- A robot's link arm has an open, round hub with a ring of screws at the bottom. This piece keeps chips and coolant out of it and comes off to reach the screws.
- Datum: the hub's axis; x along the arm, y square to it.
- The seat is a flat ledge from 148 to 178 mm radius, 15 mm below the hub's rim.
- The ledge has three M6 threads at 163 mm radius, at 40°, 160° and 280° from x.
- An ear of the arm cuts into the recess. Its edge follows the outline round two circles: 46 mm radius at x 45, y 212, and 78 mm radius at x 190, y 175.
- The arm swings at up to 107°/s. There is no other load.
- Needed: 400 a year.

Nothing loads this cover but its own weight, so it can be a thin flat disc: 2 mm 5052-H32, laser cut and painted.

The disc has a radius of 174 mm, which leaves 4 mm to the wall of the recess. Where the ear stands in the way, the edge is cut back along the same two-circle outline, again with 4 mm of room. That gap takes up the roughness of the cast walls, so they need no milling for the cover's sake.

The cut goes as deep as 159.7 mm from the axis. The well's edge is at 148 mm, so 11.7 mm of ledge is still covered at the narrowest place. The 6.6 mm hole at 40° keeps almost 7 mm of metal to the cut.

Three M6 screws hold the disc on its ledge. At 2 mm it lies well below the rim, where nothing can catch it. There is no gasket, so it sheds chips and splashes but doesn't seal.

CAD program (CadQuery, mm):

```python
"""Hub cover."""

import math
import cadquery as cq

HUB_DISH = 178
CRANK = (45, 212)
CRANK_R = 46
HUB_COVER_T = 2
CLEARANCE = {4: 4.5, 5: 5.5, 6: 6.6, 8: 9, 10: 11, 12: 13.5, 16: 17.5, 20: 22, 24: 26}


def polar(r, angle):
    return r * math.cos(math.radians(angle)), r * math.sin(math.radians(angle))


def belt(plane, a, ra, b, rb):
    """The outline round two circles."""
    way = math.degrees(math.atan2(b[1] - a[1], b[0] - a[0]))
    side = math.degrees(math.acos((ra - rb) / math.dist(a, b)))

    def on(c, r, angle):
        x, y = polar(r, way + angle)
        return c[0] + x, c[1] + y

    return (
        cq.Workplane(plane)
        .moveTo(*on(a, ra, side))
        .threePointArc(on(a, ra, 180), on(a, ra, -side))
        .lineTo(*on(b, rb, -side))
        .threePointArc(on(b, rb, 0), on(b, rb, side))
        .close()
    )


cover = (
    cq.Workplane("XY")
    .circle(HUB_DISH - 4)
    .extrude(HUB_COVER_T)
    .cut(belt("XY", CRANK, CRANK_R + 4, (190, 175), 82).extrude(HUB_COVER_T))
    .faces(">Z")
    .workplane(origin=(0, 0, 0))
    .polarArray(326 / 2, 40, 360, 3)
    .hole(CLEARANCE[6])
)

result = cover
```
